A probe holder is carried by two parallel links so that it stays level. The upper link is designed; you have the lower one.

Datum: the pivot at the column. The other pivot, at the holder, is 145 mm away, exactly as in the upper link. Both pivots are fixed steel pins of 2.5 mm, and the link turns on them through 87 degrees. At the column it stands between faces 22 mm apart, at the holder 21.8.

The upper link is 21 mm wide and reaches 4 mm below its own pivot line. At the lowest position the two pivot lines are 7 mm apart and the links rest on each other; that is the arm's end stop.

If someone presses 8 N on the holder there, this link takes about 130 N of thrust along its length, toward the column, and 70 N across it, spread along its upper edges. Make 6,000 a year, for indoor use with ethanol wiping.

The stop fixes the depth: 7 mm less the neighbour's 4 leaves 3 above the pivot line, and I use the same below. The link is a channel 6 mm deep and 19 mm wide with 2.5 mm walls, open toward the upper link, so its two side walls meet the neighbour.

It is moulded in PBT with 30% glass fibre, parted through the pivots and gated at one end, so that the fibres lie along it. Both 2.6 mm holes are drilled afterwards, because their distance decides whether the holder stays level. The ends are solid, so each pin bears over the full width. Bosses 5 mm across widen the ends to 21.4 mm and centre the link with 0.4 to 0.6 mm of play.

Along the link, 130 N over 65 mm2 is only 2 MPa. Across it, 70 N spread evenly gives 70 x 145 / 8 = 1270 N mm, or some 33 MPa at the edges. That alone is close to what ABS bears, and the thrust makes it worse. With a second moment of 155 mm4 and 2200 MPa, an ABS link buckles at 9.87 x 2200 x 155 / 145² = 160 N. The 70 N bends it by 8 mm, and 130 N of thrust multiplies that by 1 / (1 - 130 / 160), or about five.

So in ABS the link fails under the 8 N press, and that is why I use the glass-filled PBT. At 9000 MPa it buckles at 9.87 x 9000 x 155 / 145² = 655 N. The 70 N bends it by 2 mm, and the thrust adds 0.2 mm because the pins lie 0.9 mm above the section's centroid. Multiplied by 1 / (1 - 130 / 655), or 1.25, that makes about 3 mm. The edges see (1270 + 130 x (0.9 + 3)) x 33 / 1270 + 2 = 48 MPa, less than half of the 130 MPa or so that this PBT bears. A press test at the stop has to confirm it.

The model, in FreeCAD:

```python
"""Levelling link, in PBT with 30% glass fibre (ABS would buckle)."""

import math

import FreeCAD as App
import Part
from FreeCAD import Vector

UPRIGHT_W = 28
LINK_LEN = 145
LINK_WALL = 2.5
LEVEL_W = 19
LEVEL_R = 3
LEVEL_BOSS_W = 21.4
PIN_RUN = 2.6


def cross_hole(y, z, d):
    return Part.makeCylinder(d / 2, 2 * UPRIGHT_W, Vector(-UPRIGHT_W, y, z), Vector(1, 0, 0))


def link_room(width, r, side):
    """A link's channel; its web lies on that side of the pivots."""
    depth = 10
    z = side * (r - LINK_WALL)
    wires = []
    for h in (0, depth):
        grow = h * math.tan(math.radians(1))
        x = width / 2 - LINK_WALL + grow
        y0 = -LINK_LEN + r - grow
        y1 = -r + grow
        zh = z - side * h
        wires.append(Part.makePolygon([
            Vector(-x, y0, zh),
            Vector(x, y0, zh),
            Vector(x, y1, zh),
            Vector(-x, y1, zh),
            Vector(-x, y0, zh),
        ]))
    return Part.makeLoft(wires, True, True)


def link_bar(width, r):
    x = -width / 2
    a = Vector(x, -LINK_LEN, -r)
    b = Vector(x, 0, -r)
    c = Vector(x, 0, r)
    d = Vector(x, -LINK_LEN, r)
    slot = Part.Wire([
        Part.LineSegment(a, b).toShape(),
        Part.Arc(b, Vector(x, r, 0), c).toShape(),
        Part.LineSegment(c, d).toShape(),
        Part.Arc(d, Vector(x, -LINK_LEN - r, 0), a).toShape(),
    ])
    bar = Part.Face(slot).extrude(Vector(width, 0, 0))
    rims = [e for e in bar.Edges if abs(abs(e.CenterOfMass.x) - width / 2) < 1e-3]
    return bar.makeFillet(0.5, rims)


bosses = [  # bosses that centre it
    Part.makeCylinder(LEVEL_R - 0.5, LEVEL_BOSS_W, Vector(-LEVEL_BOSS_W / 2, y, 0), Vector(1, 0, 0))
    for y in (0, -LINK_LEN)
]
link = link_bar(LEVEL_W, LEVEL_R).multiFuse(bosses).removeSplitter()
link = link.cut(link_room(LEVEL_W, LEVEL_R, -1))
for y in (0, -LINK_LEN):
    link = link.cut(cross_hole(y, 0, PIN_RUN))

result = link.removeSplitter()
Part.show(result)
```
